A pool cleaner feels a wall by a hinged panel across its front: drag pushes the panel in while it travels, and the push ends when it stops. Datum: pool floor at the cleaner's centre; x forward, y across, z up, mm.

- Hinge: two 3 mm steel pins on the axis x 124.5, z 204.5, reaching in from y ±65 to ±57. Swing 4° in, 3.8° out.
- Handle above, from z 210.5 between y ±65 and from 201.4 further out, where its hinge knuckles reach down to 200.4; shell below, at z 127.
- Side covers: y ±68 at z 225, ±74 at 200, ±83 at 167, ±92 at 131.
- Nozzle and its collar pass through: axis z 123, collar radius 56 up to x 131, falling to 43.3 at x 147.
- Rod eye 6.4 wide on a 3 × 12 pin at x 148.5, y 70.3, z 140. When the drag ends, a spring on the rod brings the panel back, with 0.14 N at the end of the stroke and less toward the middle.
- Shell stops at y ±82, z 134, faces at x 144.7, met at 4° in.
- Drag about 0.3 N; sun, chlorine.
- 50,000 a year.

With only 0.3 N to push it in, and 0.14 N at most to bring it back, the panel must be broad, light and free on its pins. I mould it in ASA, 2.6 mm thick, filling the space between the covers down to z 131.5.

Its face curves forward toward the foot, which takes it round the collar. An arch of 46.5 mm radius, centred 14.5 mm above the nozzle's axis, leaves about 3 mm beside the collar's mouth, and a lip round the arch, 6 mm deep, stiffens the thinned middle.

Two lugs, 4 mm wide, run on the hinge pins in 3.2 mm holes, with a rib between them. The rod's eye sits between two cheeks in a window 7 mm wide and 10 mm high; its pin is pressed into 2.92 mm holes. Hung 64.5 mm below the hinge, the eye moves 64.5 · sin 4° = 4.5 mm.

Pads at y ±82 have their faces at x 149.5, so they meet the shell's stops at 4°.

The part in build123d (millimetres):

```python
"""Front panel."""

import math
from build123d import *

RIB = 1.8
DRAFT = 1
CORE_DRAFT = 0.6  # ribs
PLAY = 0.2
PRESS = 0.08
PIN_D = 3
BOTH = (1, -1)
PLINTH_X = 145.5
STOP_Y = 82
HINGE_X = 124.5
HINGE_Z = 204.5
KNUCKLE_R = 4.2
KNUCKLE_Y = 65
PANEL_T = 2.6
PANEL_RIB_X, PANEL_RIB_Z = 123, 199.5
PANEL_CURVE = ((127.7, 209), (145.6, 167), (155.3, 131.5))  # x, z
PANEL_SIDE = ((64.2, 209), (64.2, 200), (72.8, 200), (81.6, 167), (87, 149), (90.3, 131.5))  # y, z
ARCH_R, ARCH_Z, ARCH_LIP = 46.5, 137.5, 6
ROD_X = 148.5
ROD_Y = 70.3
ROD_Z = 140
WINDOW_W, WINDOW_H = 7, 10


def taper(length, angle=DRAFT):
    return length * math.tan(math.radians(angle))


def mirrored(points):
    """A half outline and its image across the second axis."""
    return [*points, *((-p[0], *p[1:]) for p in reversed(points) if p[0])]


def outline(points, plane=Plane.XY, inset=0):
    """A polygon; a third number rounds that corner."""
    with BuildSketch(plane) as sketch:
        Polygon(*(p[:2] for p in points), align=None)
        for corner in (p for p in points if len(p) > 2):
            fillet(sketch.vertices().sort_by_distance((*corner[:2], 0))[0], corner[2])
        if inset:
            offset(amount=-inset, kind=Kind.INTERSECTION)
    return sketch.sketch


def prism(points, plane, half, inset=0):
    with BuildPart() as part:
        extrude(outline(points, plane, inset), amount=half, both=True)
    return part.part


def pin(at, way, d, length):
    return Solid.make_cylinder(d / 2, length, Plane(at, z_dir=way))


def rib(points, plane, t=RIB, tip=None, along=1):
    """A rib of this outline, t thick at its tip and drafted along the plane's first (0) or second (1) axis."""
    tip = max(p[along] for p in points) if tip is None else tip
    sides = [Wire.make_polygon([plane.from_local_coords((*p, s * (t / 2 + taper(abs(p[along] - tip), CORE_DRAFT)))) for p in points]) for s in BOTH]
    return Solid.make_loft(sides, ruled=True)


def at_x(x):
    """The plane across the robot at x, with y and z as its axes."""
    return Plane.YZ.offset(x)


def at_y(y):
    """The plane along the robot at y, with x and z as its axes."""
    return Plane.XZ.offset(-y)


def above(z, way=1):
    return Solid.make_box(900, 900, 400, Plane((-450, -450, z if way > 0 else z - 400)))


FORE = (1, 0, 0)
FAR = (0, 1, 0)


def hinge_hole(d, start, length):
    return [pin((HINGE_X, s * start, HINGE_Z), (0, s, 0), d, length) for s in BOTH]


def behind_panel(inset, half=120):
    """What lies behind the end panel's curved face."""
    face = Edge.make_three_point_arc(*((x, 0, z) for x, z in PANEL_CURVE))
    return pin(face.arc_center - Vector(0, half, 0), FAR, 2 * (face.radius - inset), 2 * half)


def arch_plug(r, draft):
    """The nozzle arch as a drafted plug along the pump axis."""
    with BuildPart() as part:
        for x, grow in ((125, taper(35, draft)), (160, 0)):
            with BuildSketch(at_x(x)):
                with Locations((0, ARCH_Z - 20)):
                    SlotCenterToCenter(40, 2 * (r + grow), rotation=90)
        loft(ruled=True)
    return part.part


def rod_pin_hole(d, length=14):
    return pin((ROD_X, ROD_Y - 7, ROD_Z), FAR, d, length)


foot = PANEL_SIDE[-1][1]
with BuildPart() as part:
    extrude(outline(mirrored(PANEL_SIDE), at_x(115)), amount=45, dir=FORE)
    add(behind_panel(0), mode=Mode.INTERSECT)
    add(behind_panel(PANEL_T), mode=Mode.SUBTRACT)
    within = behind_panel(PANEL_T / 2)
    add((arch_plug(ARCH_R + 2.4, -DRAFT) & within & above(foot + 6)) - behind_panel(ARCH_LIP))
    add(arch_plug(ARCH_R, DRAFT), mode=Mode.SUBTRACT)
    add([prism([(s * (ARCH_R - 1), foot + 5), (s * (ARCH_R + 1.5), foot + 1.5), (s * (ARCH_R + 5), foot - 1), (s * (ARCH_R - 1), foot - 1)], at_x(150), 10) for s in BOTH], mode=Mode.SUBTRACT)
    # hinge lugs with a rib between them, the fork for the rod and the pads that meet the shell's stops
    lug = [(HINGE_X, HINGE_Z + KNUCKLE_R - 0.4), (140, HINGE_Z + KNUCKLE_R), (140, HINGE_Z - KNUCKLE_R - 5), (HINGE_X, HINGE_Z - KNUCKLE_R + 0.4)]
    add([rib(lug, at_y(s * (KNUCKLE_Y - 3)), 4, HINGE_X, 0) & within for s in BOTH])
    add(hinge_hole(2 * KNUCKLE_R - 0.9, KNUCKLE_Y - 5, 4))
    span = KNUCKLE_Y - 7
    add(rib([(PANEL_RIB_X, 6 - span), (PANEL_RIB_X, span - 6), (133, span), (133, -span)], Plane.XY.offset(PANEL_RIB_Z), 1.5, PANEL_RIB_X, 0) & within)
    cheek = [(ROD_X - 4, ROD_Z - 3), (ROD_X - 4, ROD_Z + 3), (160, ROD_Z + 10), (160, ROD_Z - 9)]
    add([rib(cheek, at_y(ROD_Y + s * (WINDOW_W / 2 + 1.6)), 2.8, ROD_X - 4, 0) & within for s in BOTH])
    pad = [(PLINTH_X + 4, 136), (PLINTH_X + 4.5, 134), (160, 133), (160, 143)]
    add([rib(pad, at_y(s * STOP_Y), 2, PLINTH_X + 4, 0) & within for s in BOTH])
    add([prism(mirrored([(WINDOW_W / 2, -WINDOW_H / 2), (WINDOW_W / 2, WINDOW_H / 2)]), Plane((150, ROD_Y, ROD_Z), x_dir=FAR, z_dir=FORE), 8),
         rod_pin_hole(PIN_D - PRESS), *hinge_hole(PIN_D + PLAY, KNUCKLE_Y - 6, 6)], mode=Mode.SUBTRACT)

result = part.part
```
